The last link of a hoist's load chain hangs its hook block on this part. The block is 24 mm thick here, with flat outer faces and a 7.2 mm hole straight through. In its middle is a gap of 7.2 mm, in which the link sits; the link's wire is 6 mm thick and its inside is at least 7.2 mm wide. At proof test the link pulls with 12.5 kN across the hole. A fitter has to take the part out with hand tools to change the chain, yet it mustn't work loose when the block is knocked or swings. We need 2,000 a year.

Hole and link allow a 7.1 mm shank, so the steel must do the rest. In double shear the pin sees 6250 / 39.6 = 158 MPa. Bending is worse: with each support taken at the middle of its bearing length, it is about 1,045 MPa. In fact the support crowds toward the link, so this is pessimistic. 42CrMo4 hardened to 43 HRC, with a strength of about 1,350 MPa, carries even that.

The pin is turned from bar. An 11 mm head, 3 mm high, rests on one face. The full shank runs 22.4 mm, then a 4.6 mm relief ends level with the far face, so that a nut pulls up tight. The last 8.5 mm is M6 for a lock nut, which can't shake off. A 4 mm hexagon socket in the head, 2.5 mm deep, holds the pin while the nut is turned. No thread lies in the loaded length.

The model, in CadQuery:

```python
"""Chain pin."""

import math

import cadquery as cq

LINK_PIN = 7.1
CHAIN_PIN = [(11, 3), (LINK_PIN, 22.4), (4.6, 1.6), (6, 8.5)]  # M6 on the last step
PIN_SOCKET = (4, 2.5)  # for the key that holds it against its lock nut


def at(steps, n):
    """Where the nth step of a stepped piece begins."""
    return sum(length for _, length in steps[:n])


def turned(steps, lead):
    """A stepped shaft with both ends chamfered."""
    part = cq.Workplane("XY")
    for n, (d, length) in enumerate(steps):
        step = cq.Workplane("XY", origin=(0, 0, at(steps, n))).circle(d / 2).extrude(length)
        part = part.union(step)
    return part.faces("<Z or >Z").edges().chamfer(lead)


across, depth = PIN_SOCKET
socket = (
    cq.Workplane("XY")
    .polygon(6, across / math.cos(math.pi / 6))
    .extrude(depth)
    .union(cq.Workplane("XY").circle(across / 2 - 0.05).extrude(depth + 1))
)
pin = turned(CHAIN_PIN, lead=0.7).cut(socket)

result = pin
```
